A leg socket has a fibre and resin shell whose floor is bolted to a steel anchor below. The piece wanted here lies inside the shell and spreads the load of the joint over that floor.
- Datum: the anchor's top face and the centre of its screw pattern, x rearward.
- The anchor has four M6 threads on a 36 mm square.
- The floor is 3.5 mm thick and lies on the anchor. It has an 11.5 mm hole at each screw.
- The flat inside the shell runs 36 mm forward, 36.7 mm rearward and 37.5 mm to each side.
- A soft inner socket stands 7.7 mm over the anchor, so nothing may project above that.
- Load: 1,226 N down, and 110 N m of bending from the thigh's push.
- The screws must stay tight for years, although resin creeps under pressure.
- 3,000 a year.

If the screws clamped the resin floor, it would creep and they would loosen. So the plate has four posts, 11 mm in diameter and 3.7 mm long, that pass through the floor's holes and stand on the anchor. The screws then clamp metal only, and the floor is bedded between plate and anchor. That holds only while the posts reach the anchor. Posts just as long as the floor is thick would leave no room for the bedding resin, and a floor 0.1 mm too thick would be clamped after all. So they are 0.2 mm longer than that; a floor of more than 3.6 mm is sanded down under the plate. Only 0.25 mm of glass covers the carbon there, and bare carbon would corrode the plate; where it shows, the floor is sanded to 3.3 mm and gets a new glass ply of 0.25 mm.

The disc is 70 mm across, close to the whole flat, to spread the load. Its centre lies 1 mm behind the screws' centre, because the flat reaches further to the rear. Bending puts about 110 / (2 x 0.036) = 1.5 kN on each screw of a pair.

The disc is 3.8 mm thick and ends 7.5 mm over the anchor, 0.2 mm under the inner socket. The countersinks are 3.4 mm deep, so the screw heads lie flush. 7075 takes the pressure under them. The plate is milled from above, then turned over for the posts.

The part in OpenSCAD (millimetres):

```openscad
// Backing plate. z = 0 is the disc's underside, 3.7 mm above the anchor's top face; the posts reach down to that face.

$fn = 96;
eps = 0.01;

LEAD_IN = 0.3;
SUNK_HEAD = 2.24;  // diameters across the head of an ISO 10642 screw

function total(v, i = 0) = i < len(v) ? v[i] + total(v, i + 1) : 0;

SOCKET_FLOOR = 44;  // height of the anchor's top face over the knee axis; it cancels out here
SOCKET_PLIES = [["glass sleeve", 0.25], ["two carbon braids", 1], ["four glass sleeves", 1], ["two carbon braids", 1], ["glass sleeve", 0.25]];  // glass keeps the carbon off the metal
SOCKET_WALL = total([for (ply = SOCKET_PLIES) ply[1]]);
ANCHOR_TOP = SOCKET_FLOOR;
// European four-hole socket pattern
ANCHOR_SQUARE = 36;
ANCHOR_SCREW_D = 6;
ANCHOR_SCREW_CLEAR = 6.6;
// the shell's floor is bedded in resin between this plate and the anchor
BACKING_D = 70;
BACKING_X = 1;
BACKING_THICK = 3.8;
BACKING_BED = 0.2;  // room for the resin between floor and disc, so that the posts reach the anchor
BACKING_LEVEL = SOCKET_FLOOR + SOCKET_WALL + BACKING_BED;
BACKING_POST_D = 11;
POST_LENGTH = BACKING_LEVEL - ANCHOR_TOP;

module at_square(side) {
    for (x = [-1, 1], y = [-1, 1])
        translate([x * side / 2, y * side / 2, 0])
            children();
}

module backing_plan() {
    translate([BACKING_X, 0])
        circle(d = BACKING_D, $fn = 192);
}

// reaches into the disc, with a lead-in at the free end
module post() {
    r = BACKING_POST_D / 2;
    rotate_extrude()
        polygon([
            [0, -POST_LENGTH],
            [r - LEAD_IN, -POST_LENGTH],
            [r, -POST_LENGTH + LEAD_IN],
            [r, BACKING_THICK / 2],
            [0, BACKING_THICK / 2]
        ]);
}

// clearance hole with a 90 degree countersink, open at both ends
module screw_hole() {
    r = ANCHOR_SCREW_CLEAR / 2;
    head_r = SUNK_HEAD * ANCHOR_SCREW_D / 2;
    rotate_extrude()
        polygon([
            [0, -POST_LENGTH - eps],
            [r, -POST_LENGTH - eps],
            [r, BACKING_THICK - (head_r - r)],
            [head_r + eps, BACKING_THICK + eps],
            [0, BACKING_THICK + eps]
        ]);
}

difference() {
    union() {
        linear_extrude(BACKING_THICK)
            backing_plan();
        at_square(ANCHOR_SQUARE)
            post();
    }
    at_square(ANCHOR_SQUARE)
        screw_hole();
}
```
